Each of three cranks in a breaker's drive consists of two equal plates on a common hub. I need the plate; at 1,500 breakers that is 9,000 a year.

Origin on the crank's pivot, x to the right, angles from x, contacts closed:

- hub, 17.8 mm across, at the origin
- pin to the contact's toggle: 28 mm out at 79°
- pin to the bar that joins the cranks: 50 mm out at -72.5°
- pin to the driving link, on one crank only: 29 mm out at -72.5°

All pins are 10 mm. The 10 mm links run between the two plates, which stand 10.8 mm apart. Outside them, the pins' 2.5 mm heads must still pass between fixed cheeks 30 mm apart. The crank swings 35° inside a closed, greased box. The driving link pushes with up to 3.4 kN and the toggle with 2 kN, each shared by both plates.

At 9,000 a year a die pays, so the plate is blanked and pierced from 5 mm S355. All six are alike: every plate has the driving link's hole, though only one crank uses it.

The outline follows the pins. There is a 15 mm radius round the hub, 10 mm round the two end pins, and tangents between them. The driving link's hole lies inside the long arm and, once reamed, has 15 mm of steel toward the hub's hole and 11 mm toward the bar's pin.

Stresses are low. The driving link puts 1.7 kN on each plate, which is 1,700 / (10 x 5) = 34 MPa in the hole. The toggle's eye has 5 mm on each side of its pin: 1,000 / 50 = 20 MPa.

Two plates and the gap take 20.8 of the 30 mm between the cheeks, so 4.6 mm is left on each side for a pin's head. The pin holes are drilled and reamed to 10 mm through both plates after welding, so that they line up. Pierced at 10 mm, they would leave the reamer nothing to cut. The die therefore pierces these three holes at 8.5 mm, and the program draws them so. That leaves 1.5 mm on the diameter, as a punched hole also widens toward its far side. Zinc plating follows.

CAD program (FreeCAD, mm):

```python
"""Crank plate."""

import math

import FreeCAD as App
import Part
from FreeCAD import Vector


def polar(r, angle, centre=Vector(0, 0, 0)):
    a = math.radians(angle)
    return centre + Vector(r * math.cos(a), r * math.sin(a), 0)


def heading(a, b):
    return math.degrees(math.atan2(b.y - a.y, b.x - a.x))


THROW = 28
LEAN = 11
SWING = 35
BAR_ARM, LINK_ARM, HANG = 50, 29, -90 + SWING / 2
TOGGLE_PIN, BAR_PIN, LINK_PIN = polar(THROW, 90 - LEAN), polar(BAR_ARM, HANG), polar(LINK_ARM, HANG)
TWIN_T = 5
PIN_D = 10
PIERCED_D = PIN_D - 1.5  # drilled and reamed to PIN_D through both plates after welding
CRANK_HUB = (18, 12)


def holes(d, *centres):
    return [Part.makeCylinder(d / 2, TWIN_T, c) for c in centres]


def web(*bosses):
    """A lever's plate: round bosses (centre, r), each joined to the next by tangents."""
    spans = []
    for (a, ra), (b, rb) in zip(bosses, bosses[1:]):
        way, flare = heading(a, b), math.degrees(math.acos((ra - rb) / a.distanceToPoint(b)))
        heel = [polar(ra, way + turn, a) for turn in (flare, 180, -flare)]
        toe = [polar(rb, way + turn, b) for turn in (-flare, 0, flare)]
        outline = Part.Wire([
            Part.Arc(*heel).toShape(),
            Part.makeLine(heel[2], toe[0]),
            Part.Arc(*toe).toShape(),
            Part.makeLine(toe[2], heel[0]),
        ])
        spans.append(Part.Face(outline).extrude(Vector(0, 0, TWIN_T)))
    return spans[0].multiFuse(spans[1:]).removeSplitter()


plate = web((TOGGLE_PIN, 10), (Vector(0, 0, 0), 15), (BAR_PIN, 10))
plate = plate.cut(holes(CRANK_HUB[0], Vector(0, 0, 0)) + holes(PIERCED_D, TOGGLE_PIN, LINK_PIN, BAR_PIN))

result = plate
Part.show(result)
```
